Marshals must be able to tell the front of a small racing quadcopter from its rear at 10 m, and this part is the marker. It sits on the flat top plate and shares the two front plate screws, M3, which lie 27 mm apart across the craft under 8 mm washers; the transport case leaves 50 mm of height above the plate. When the craft tumbles, the marker's tip may take 22 N sideways, our printers run rigid plastics only, the craft may wait in a car at 60 °C, and the yearly need is 300.

Seen from the side, a single upright blade at one end shows which way the craft points. It is printed in PETG, which stands more heat than PLA.

The blade rises 38 mm from a 2.5 mm foot, 40.5 mm in all, inside the 50 mm allowed. It tapers from 14.5 × 7 mm at the foot to 4 × 4 mm at the top and leans back. With 22 N at the tip the worst section is halfway up, where it is 7 × 5 mm with rounded edges: 22 × 19 / 25.5 = 16 MPa, about a third of PETG's strength. The layers are stacked fore and aft, so this bending runs along them and does not peel them apart.

The foot spreads sideways around two 3.4 mm screw holes. A 1.5 mm fillet joins blade and foot. The foot has no tie slots beside the blade: no tie could pass through them, as the plate under them is solid and the foot lies flat on it, and nothing has to be tied here. Even narrow slots, 4.5 × 1.2 mm, would cut into the fillet; without them it stays whole.

CAD program (FreeCAD, mm):

```python
"""Fin."""

import math

import FreeCAD as App
import Part
from FreeCAD import Vector

M3_CLEAR = 3.2
POST_X, POST_Y = 27, 13.5
FOOT_T = 2.5
FOOT_HALF = [(37, 8, 5), (31, 21, 5), (21.5, 18, 5), (21.5, 9, 2), (13.5, 8, 5.5)]
FIN_ROWS = [(0, 16.5, 31, 7), (9, 17.2, 27.2, 5.8), (19, 16.8, 23.8, 5), (29, 15.2, 20.5, 4.4), (38, 12.8, 16.8, 4)]  # height, rear x, front x, thickness
FIN_EDGE, FIN_CAP, FIN_ROOT = 1.5, 1, 1.5


def both_sides(half):
    """A left half, from front to rear, and its mirror image."""
    return [*half, *[(x, -y, *rest) for x, y, *rest in reversed(half) if y]]


def outline(corners, z=0):
    """A closed wire at height z through corners (x, y, radius)."""
    points = [Vector(x, y, z) for x, y, r in corners]
    arcs = []
    for i, (x, y, r) in enumerate(corners):
        p = points[i]
        a = (points[i - 1] - p).normalize()
        b = (points[(i + 1) % len(points)] - p).normalize()
        half = a.getAngle(b) / 2
        reach = r / math.tan(half)
        middle = p + (a + b).normalize() * (r / math.sin(half) - r)
        arcs.append((p + a * reach, middle, p + b * reach))
    edges = []
    for i, (start, middle, end) in enumerate(arcs):
        edges.append(Part.Arc(start, middle, end).toShape())
        edges.append(Part.LineSegment(end, arcs[(i + 1) % len(arcs)][0]).toShape())
    return Part.Wire(edges)


foot = Part.Face(outline(both_sides(FOOT_HALF))).extrude(Vector(0, 0, FOOT_T))
foot = foot.makeFillet(0.8, [e for e in foot.Edges if e.CenterOfMass.z > FOOT_T - 0.01])

sections = []
for z, rear, front, thick in FIN_ROWS:
    half = [(front, thick / 2, FIN_EDGE), (rear, thick / 2, FIN_EDGE)]
    sections.append(outline(both_sides(half), FOOT_T + z))
blade = Part.makeLoft(sections, True, False, False, 8)
fin = foot.fuse(blade)

top = FOOT_T + FIN_ROWS[-1][0]
fin = fin.makeChamfer(FIN_CAP, [e for e in fin.Edges if e.CenterOfMass.z > top - 0.01])

# the edges where the fin meets the foot
_, rear, front, thick = FIN_ROWS[0]
root = [
    e for e in fin.Edges
    if abs(e.CenterOfMass.z - FOOT_T) < 0.01
    and rear - 0.1 < e.CenterOfMass.x < front + 0.1
    and abs(e.CenterOfMass.y) < thick / 2 + 0.1
]
fin = fin.makeFillet(FIN_ROOT, root)

for y in (POST_Y, -POST_Y):
    fin = fin.cut(Part.makeCylinder(M3_CLEAR / 2 + 0.1, FOOT_T + 2, Vector(POST_X, y, -1)))

result = fin
Part.show(result)
```
